The operator of a labeling machine stands at a small control box on top of a pole. We need the box's main body; 100 a year.

- Touchscreen: bezel 178 × 138 mm, panel cut-out 166 × 126 mm, 30 mm deep. It should face up toward someone standing.
- Two Ø22 push buttons below it, 40 mm deep inside. One is the stop button, with a Ø38 mushroom head that people will hit hard.
- The pole ends in a Ø76 flange under the box, with four M5 screws on a 66 mm circle. Cables come up through a 32 mm passage on the same axis. A 5 mm stiffening plate inside takes the screws.
- Separate flat sheets, 1.5 mm thick, close the left and right sides. The finished box is 200 mm wide.
- The back stays open for a cover. A toggle latch on top holds it, with two M3 screws 30 mm apart, 11 mm from the rear edge.
- Smooth, painted outside.

Bottom, front, sloping face and top follow one another, so one strip of 1.5 mm DC01 makes all four with three folds. That leaves no seam on the faces the operator touches. The strip is 197 mm wide, and with a 1.5 mm sheet on each side the box comes to 200.

The front rises 62 mm before the slope starts. The buttons sit 32 mm up, so the Ø38 mushroom keeps 10 mm or more from both folds. They are 116 mm apart, which keeps stop and start well separated.

Above that, the face leans back 17° up to the full height of 220 mm. It is 165 mm long, leaving 11 mm or more of flat sheet above and below the 138 mm bezel.

All openings are laser-cut flat before folding: the screen's cut-out, two 22.3 mm button holes, the 32 mm cable hole with four 5.5 mm holes round it, and two 4.2 mm holes for clinch nuts under the latch, since 1.5 mm holds only three turns of M3.

The part in CadQuery (millimetres):

```python
"""Box shell."""

import math
import cadquery as cq

SIDES = (-1, 1)
CLEAR = {3: 3.4, 4: 4.5, 5: 5.5, 6: 6.6, 8: 9}
CLINCH = {3: (4.2, 6.3, 1.5), 4: (5.4, 7.9, 2), 5: (6.4, 8.7, 2)}  # hole, body, height
SHEET = 1.5
POLE_D = 38
POLE_HOLE = 32
POLE_FLANGE = dict(bore=POLE_D, base=76, hub=56, base_h=12, height=32, circle=66)
BOX_W, BOX_H, BOX_FRONT, BOX_BACK, BOX_KNEE, BOX_SLOPE = 200, 220, -54, 75, 62, 17
BOX_BROW = BOX_FRONT + (BOX_H - BOX_KNEE) * math.tan(math.radians(BOX_SLOPE))
SCREEN_CUT_W = 166
SCREEN_CUT_H = 126
BUTTON_X = 58
BUTTON_Z = 32
BUTTON_HOLE = 22.3
LATCH_Y = 64
LATCH_HOLES = 30
SCREEN = cq.Plane(
    origin=(0, (BOX_FRONT + BOX_BROW) / 2, (BOX_KNEE + BOX_H) / 2),
    xDir=(1, 0, 0),
    normal=(0, -math.cos(math.radians(BOX_SLOPE)), math.sin(math.radians(BOX_SLOPE))),
)


def prism(line, radius):
    """A block across the box with this side outline, rounded everywhere but at the back."""
    return (
        cq.Workplane("YZ")
        .polyline(line)
        .close()
        .extrude(BOX_W / 2 - SHEET, both=True)
        .edges("|X and (not >Y)")
        .fillet(radius)
    )


BOX_LINE = [(BOX_BACK, BOX_H), (BOX_BROW, BOX_H), (BOX_FRONT, BOX_KNEE), (BOX_FRONT, 0), (BOX_BACK, 0)]

# the inside of the sheet, mitred at the brow and the knee
INNER_LINE = [
    (BOX_BACK, BOX_H - SHEET),
    (BOX_BROW + SHEET * math.tan(math.radians((90 - BOX_SLOPE) / 2)), BOX_H - SHEET),
    (BOX_FRONT + SHEET, BOX_KNEE - SHEET * math.tan(math.radians(BOX_SLOPE / 2))),
    (BOX_FRONT + SHEET, SHEET),
    (BOX_BACK, SHEET),
]

# bent to an inside radius of one thickness
shell = prism(BOX_LINE, 2 * SHEET).cut(prism(INNER_LINE, SHEET))

# screen window
window = cq.Sketch().rect(SCREEN_CUT_W, SCREEN_CUT_H).vertices().fillet(1)
shell = shell.cut(cq.Workplane(SCREEN).placeSketch(window).extrude(2 * SHEET, both=True))

# buttons
shell = (
    shell.copyWorkplane(cq.Workplane("XZ", origin=(0, BOX_FRONT, 0)))
    .pushPoints([(s * BUTTON_X, BUTTON_Z) for s in SIDES])
    .hole(BUTTON_HOLE, SHEET)
)

# pole and its flange screws
floor = cq.Workplane("XY", origin=(0, 0, SHEET))
shell = shell.copyWorkplane(floor).pushPoints([(0, 0)]).hole(POLE_HOLE, SHEET)
shell = (
    shell.copyWorkplane(floor)
    .polarArray(POLE_FLANGE["circle"] / 2, 45, 360, 4)
    .hole(CLEAR[5], SHEET)
)

# latch
shell = (
    shell.copyWorkplane(cq.Workplane("XY", origin=(0, 0, BOX_H)))
    .pushPoints([(s * LATCH_HOLES / 2, LATCH_Y) for s in SIDES])
    .hole(CLINCH[3][0], SHEET)
)

result = shell
```
